When a folding platform is opened, the tail of each 25 mm square arm rises behind its hinge and has to be stopped here. From the hinge bolt, the open arm's upper face lies 12.5 mm up and its tail ends 23 mm behind; two 2.5 mm cheeks, 25.8 mm apart, have their top edges level with that face, and a 4 mm upright plate, which may be pierced, has its front face 27.1 mm behind, with a sliding post close behind it. The open arm and the cheeks' edges slope 1.5 degrees down toward that plate. The tail pushes up with as much as 8.8 kN, and the same piece must stop the arm after it has swung up 87 degrees; 40,000 a year, in rain and mud.

A flat 4 mm S355 blank across both cheeks does both jobs. It is 27 mm wide, so it rests on the cheeks' edges, which set its height, and leaves 1.9 mm of each edge free for a fillet weld.

The arm's side walls push close beside the cheeks, so the ledge is mainly sheared: 8.8 kN over two sections of 14.6 x 4 mm is 75 MPa. As the tail bears near the back, a 12 mm wide tongue there enters a slot in the upright plate. Alone it would see 183 MPa in shear. It ends short of the plate's rear face, so it cannot rub on the post.

The front edge lies 12.5 x tan(43.5°) = 11.9 mm behind the bolt. That is where the arm's upper face meets it after 87 degrees. The piece is blanked from strip, deburred, and zinc plated after welding.

CAD program (CadQuery, mm):

```python
"""Stop ledge, with its underside on z = 0. The origin is the middle of its back edge, 26.5 mm behind the hinge bolt; +Y points to the rear."""

from math import radians, tan
import cadquery as cq

TUBE = 25
PLATE_T = 4  # thickness of the strip
FOLD = 87  # degrees that the arm swings up until it meets the ledge's front edge
LEDGE_FRONT, LEDGE_BACK = TUBE / 2 * tan(radians(FOLD / 2)), 26.5  # behind the pivot
LEDGE_W = 27  # it lies on the edges of both cheeks, which set its height
TONGUE_W, TONGUE_L = 12, 4  # the ledge's tongue takes the stop's force into a slot of the upright plate

ledge_l = LEDGE_BACK - LEDGE_FRONT

ledge = (
    cq.Workplane("XY")
    .moveTo(-LEDGE_W / 2, -ledge_l)
    .lineTo(LEDGE_W / 2, -ledge_l)
    .lineTo(LEDGE_W / 2, 0)
    .lineTo(TONGUE_W / 2, 0)
    .lineTo(TONGUE_W / 2, TONGUE_L)
    .lineTo(-TONGUE_W / 2, TONGUE_L)
    .lineTo(-TONGUE_W / 2, 0)
    .lineTo(-LEDGE_W / 2, 0)
    .close()
    .extrude(PLATE_T)
)

result = ledge
```
